Spaced evenly round a fixed ring, 24 tapered rollers need a cage that keeps them apart and stops them falling out when a fitter lifts the 1.8 kg bearing by it. From the ring's back face, the roller axes meet the bearing's axis at 320 mm, at 11.2° to it; each roller is 29 mm long and tapers from 14.4 to 13.1 mm, its large end 317.4 mm from that apex, while an outer raceway turns round them at 12.5° from the same apex, and the ring measures 119 mm across up to 8 mm and 101.5 mm at its far end, 40 mm up. The cage must stay between 3 and 45 mm, turn at up to 390 rpm in oil at −40 to 120 °C, and let a roller's small end move out over 1.0 mm while the ring enters from the large end, but less afterwards; 200,000 are needed a year.

The rollers need more freedom during assembly than afterwards, so the cage has to change shape once. Soft DC01 sheet, 2.5 mm thick, allows that: it is drawn with its small end spread, filled, and closed in a die.

The closed wall lies at 12.25° outside, about 1.3 mm inside the outer raceway and beyond the roller centres. Pockets 11.6 to 12.8 mm wide are narrower than the rollers, so none falls outward. They are 29.6 mm long, 0.3 mm clear at each end, and punched after drawing so that they do not stretch.

The bars' inner edges are coined to 25° a side, 0.15 mm off the roller. Outward play is then 0.15/sin 25° = 0.35 mm, or 0.7 mm with the cage off centre. The punch leaves flutes in the rim.

The small end turns in as a flange with a 111.5 mm hole, 5 mm clear of the ring. The cage runs from 5.5 to 42 mm.

The part in FreeCAD (millimetres):

```python
"""Cage."""

import FreeCAD as App
import Part
from FreeCAD import Vector
from math import cos, radians, sin, tan

APEX_Z = 320
CUP_ANGLE = 12.5  # the rollers' envelope, for the raceway of the standard cup HM218210, which is sold apart
ROLLER_TAPER = 1.3  # a side
ROLLER_TILT = CUP_ANGLE - ROLLER_TAPER
ROLLERS = 24
ROLLER_SEAT = 317.4  # apex to the large end
ROLLER_LENGTH = 29
SHEET = 2.5
CAGE_ANGLE = 12.25  # outside of the wall
CAGE_TOP, CAGE_BOTTOM = 42, 5.5
CAGE_HOLE = 111.5
CAGE_BEND = 3.5  # outside radius
END_PLAY = 0.3  # pocket to roller, at each end
POCKET_TAPER = 1.15  # a side
POCKET_CORNER = 0.8
BAR_SLOPE = 25  # coined inner edge of each bar
BAR_PLAY = 0.15  # slope to roller, a side
COINING_D = 131.2  # over the ribs of the coining punch, which leave shallow flutes inside the large ring
PITCH = 360 / ROLLERS


def on_ray(angle, along):
    """(r, z) so far from the apex along a line at this angle to the axis."""
    return along * sin(radians(angle)), APEX_Z - along * cos(radians(angle))


def ray_radius(angle, z):
    return (APEX_Z - z) * tan(radians(angle))


RIM_R, KNEE_R = ray_radius(CAGE_ANGLE, CAGE_BOTTOM), ray_radius(CAGE_ANGLE, CAGE_TOP)
POCKET_ENDS = (-END_PLAY, ROLLER_LENGTH + END_PLAY)  # along the roller
SEAT_R, SEAT_Z = on_ray(ROLLER_TILT, ROLLER_SEAT)

# A roller's own axes, in its pocket.
seat = App.Placement(Vector(SEAT_R, 0, SEAT_Z), App.Rotation(Vector(0, 1, 0), -ROLLER_TILT))


def half_width(taper, z):
    return (ROLLER_SEAT - z) * tan(radians(taper))


def circles(shape, radius):
    return [e for e in shape.Edges if isinstance(e.Curve, Part.Circle) and abs(e.Curve.Radius - radius) < 1e-5]


def make_shell():
    """The drawn cup with its bottom punched out."""
    hole, under = CAGE_HOLE / 2, CAGE_TOP - SHEET
    wall = SHEET / cos(radians(CAGE_ANGLE))
    inner_knee = (ray_radius(CAGE_ANGLE, under) - wall, under)
    profile = [(RIM_R - wall, CAGE_BOTTOM), (RIM_R, CAGE_BOTTOM), (KNEE_R, CAGE_TOP), (hole, CAGE_TOP), (hole, under), inner_knee]
    points = [Vector(r, 0, z) for r, z in profile]
    shell = Part.Face(Part.makePolygon(points + points[:1])).revolve(Vector(0, 0, 0), Vector(0, 0, 1), 360)
    shell = shell.makeFillet(CAGE_BEND - SHEET, circles(shell, inner_knee[0]))  # inside of the knee
    return shell.makeFillet(CAGE_BEND, circles(shell, KNEE_R))  # outside of the knee


def make_pocket_punch():
    """It strikes square to the roller, so the pocket's ends lie parallel to the roller's."""
    side = [(half_width(POCKET_TAPER, z), z) for z in POCKET_ENDS]
    points = [Vector(0, y, z) for y, z in side + [(-y, z) for y, z in reversed(side)]]
    punch = Part.Face(Part.makePolygon(points + points[:1])).extrude(Vector(3 * SHEET, 0, 0))
    punch = punch.makeFillet(POCKET_CORNER, [e for e in punch.Edges if e.BoundBox.XLength > SHEET])
    punch.Placement = seat
    return punch


def make_slope_punch():
    """One rib of the coining punch: a wedge along the roller, whose two flanks clear it by the play."""
    low, high = (half_width(ROLLER_TAPER, z) + BAR_PLAY for z in (-SEAT_Z, POCKET_ENDS[1]))
    slope = radians(BAR_SLOPE)

    def section(reach, z):
        """All four sides draw in as the flanks do."""
        near, far = low - reach, 2 * SHEET - (low - reach)
        base = (reach - near * sin(slope)) / cos(slope)
        tip = base - (far - near) * tan(slope)
        return [Vector(near, -base, z), Vector(far, -tip, z), Vector(far, tip, z), Vector(near, base, z)]

    bottom, top = section(low, -SEAT_Z), section(high, POCKET_ENDS[1])
    outlines = [bottom[::-1], top]
    outlines += [[bottom[i - 1], bottom[i], top[i], top[i - 1]] for i in range(4)]
    wedge = Part.Solid(Part.Shell([Part.Face(Part.makePolygon(o + o[:1])) for o in outlines]))
    wedge.Placement = seat
    envelope = Part.makeCylinder(COINING_D / 2, 2 * CAGE_TOP, Vector(0, 0, -CAGE_TOP))
    envelope = envelope.rotated(Vector(0, 0, 0), Vector(0, 0, 1), 180)
    return wedge.common(envelope)


cage = make_shell()
for punch in (make_pocket_punch(), make_slope_punch()):
    punches = [punch.rotated(Vector(0, 0, 0), Vector(0, 0, 1), PITCH / 2 + i * PITCH) for i in range(ROLLERS)]
    cage = cage.cut(punches).removeSplitter()

result = cage
Part.show(result)
```
